- Steriliser baskets, 361 mm across and 188 mm high, each have six of these ribs at 60° steps. Together the ribs join the rim to the floor. With two baskets per machine, 7,200 are needed a year.
- Datum: basket axis and underside.
- Rim: 5 mm wire hoop, centreline radius 178 mm, 185.5 mm up. The ribs touch its inner side.
- Side rings: 3 mm wire, centreline radius 177 mm, at heights of 19, 42, 78 and 128 mm, outside the ribs.
- Foot ring: 4 mm wire, centreline radius 160 mm, 2 mm up, under the ribs.
- Floor: perforated sheet, 167 mm radius, resting on the ribs 8 mm up.
- Ware: 1 L bottles, 101 mm across, one of them in the centre.
- Load: at most 170 N in all, spread over the floor, when the basket is lifted by its rim.
- Surroundings: saturated steam up to 142 °C, and water.

Each rib is one wire that makes two uprights and two floor spokes, so six ribs give twelve of each, 30° apart. No joint is needed at the corner between side and floor, where lifting bends the wire most.

The wire is 4 mm stainless 304. With 170 / 12 = 14 N on each spoke, about 62 mm in from the upright, the corner sees 880 N·mm / 6.28 mm³ = 140 MPa, even if floor and rings gave no help. A 3 mm wire would see about 330 MPa and could bend for good.

The uprights' centreline is at 173.5 mm radius, so they touch the rim on one side and the side rings on the same side, ready for resistance welding. The spokes lie 6 mm up, touching both foot ring and floor.

Bends have a 6 mm centreline radius. The lower one starts just outside the floor's edge, so the sheet lies on straight wire. The spokes run in to 44 mm radius, under the edge of the central bottle. Electropolishing smooths the finished wire.

The model, in CadQuery:

```python
"""Basket rib."""

from math import cos, radians, sin, tan
import cadquery as cq

BASKET_D, BASKET_H, HOOP_WIRE, RIB_WIRE, RIBS = 361, 188, 5, 4, 6
HOOP_R = (BASKET_D - HOOP_WIRE) / 2
RIB_R = HOOP_R - (HOOP_WIRE + RIB_WIRE) / 2


def polar(r, angle, z=0):
    return cq.Vector(r * cos(radians(angle)), r * sin(radians(angle)), z)


def route(points, r):
    edges, start = [], points[0]
    for before, corner, after in zip(points, points[1:], points[2:]):
        u = (before - corner).normalized()
        v = (after - corner).normalized()
        half = u.getAngle(v) / 2
        setback = r / tan(half)
        arc_start = corner + u * setback
        arc_mid = corner + (u + v).normalized() * (r / sin(half) - r)
        arc_end = corner + v * setback
        edges.append(cq.Edge.makeLine(start, arc_start))
        edges.append(cq.Edge.makeThreePointArc(arc_start, arc_mid, arc_end))
        start = arc_end
    edges.append(cq.Edge.makeLine(start, points[-1]))
    return cq.Wire.assembleEdges(edges)


RIB_Z, RIB_HALF = 1.5 * RIB_WIRE, 90 / RIBS
RIB_SIDE = [(RIB_R, BASKET_H), (RIB_R, RIB_Z), (44, RIB_Z)]
RIB_POINTS = [polar(r, -RIB_HALF, z) for r, z in RIB_SIDE] + [polar(r, RIB_HALF, z) for r, z in RIB_SIDE[::-1]]
RIB_PATH = route(RIB_POINTS, 6)

result = (
    cq.Workplane(cq.Plane(origin=RIB_POINTS[0], normal=(0, 0, -1)))
    .circle(RIB_WIRE / 2)
    .sweep(RIB_PATH)
)
```
